- Role: stiffens the moving half of a film hinge that swings a tiny camera. One lies on each face of the film.
- Datum: hinge axis, vertical, at mid-height; y to the left.
- The film must stay bare as far as y = 0.325. From there it is held by two straps, which lie between 0.5 and 0.85 mm above and below the middle.
- Camera rods, 0.3 mm in diameter, pass through at right angles at y = 0.87, 1.45 mm above and below the middle.
- A side plate 3.5 mm high meets the outer edge at y = 1.2.
- The two skins and the 0.023 mm film together set part of a crank length: 0.143 mm in all, bond included.
- Forces: 0.064 N from the drive, and a camera of up to 45 mg about 5 mm ahead.
- It swings, so mass should be small. 40 pieces a year.

Thickness is settled by the crank: (0.143 − 0.023)/2 = 0.06 mm a skin. I make that 0.05 mm of phenolic laminate and 0.01 mm of sheet adhesive, tacked on before cutting so that no wet glue can run into the hinge.

The shape is a bar 3.5 mm high that ends at the side plate. It is 0.75 mm wide round each rod. The eyes are 0.4 mm, which leaves play for glue and at least 0.1 mm of laminate outside them. A tongue 1.7 mm high reaches in to y = 0.325, so its edge grips both straps over their full width and sets where they begin to bend.

A piece this small cannot be placed accurately by hand. The laser first cuts the hinge gap in a whole sheet. The sheets are stacked with the film on dowels and pressed, and a last cut frees the outline through all layers.

CAD program (build123d, mm):

```python
"""Rocker front skin. Drawn with x to the left (the brief's y), y up and z forward: x = 0 is the hinge axis, y = 0 mid-height, z = 0 the skin's rear face."""

from build123d import *

ADHESIVE = 0.01  # sheet adhesive, tacked on the linkage's skins before they are cut
HINGE_SKIN = 0.05 + ADHESIVE
STOCK_PLAY = 0.1
ROD_D = 0.3
FRAME_H = 1.7
LINK_L = 0.7
PAN_GAP = 0.65
LINK_GAP = 0.4
ROCKER_IN, ROCKER_OUT, ROCKER_H = LINK_L / 2 + LINK_GAP / 2, 1.2, 3.5
ROD_Y = 0.87
ROD_SPACING = 2.9
EYE_IN, EYE_H = 0.45, 0.75  # the bar widens round each rod


def span(x0, x1, height, y=0, mode=Mode.ADD):
    """A rectangle from x0 to x1, centred on y, in the open sketch."""
    with Locations(((x0 + x1) / 2, y)):
        Rectangle(abs(x1 - x0), height, mode=mode)


def rocker_leaf(edge, height):
    """A tall bar with an eye for each camera rod, and a tongue to its hinge."""
    with BuildSketch() as outline:
        span(EYE_IN, ROCKER_OUT, ROCKER_H)
        chamfer(outline.vertices().group_by(Axis.X)[0], 0.1)
        span(EYE_IN, ROCKER_IN, ROCKER_H - 2 * EYE_H, mode=Mode.SUBTRACT)
        span(edge, ROCKER_OUT, height)
        with Locations((ROD_Y, -ROD_SPACING / 2), (ROD_Y, ROD_SPACING / 2)):
            Circle((ROD_D + STOCK_PLAY) / 2, mode=Mode.SUBTRACT)
    return outline.sketch


outline = rocker_leaf(PAN_GAP / 2, FRAME_H)
thickness = HINGE_SKIN

with BuildPart() as part:
    extrude(outline, amount=thickness, dir=(0, 0, 1))

result = part.part
```
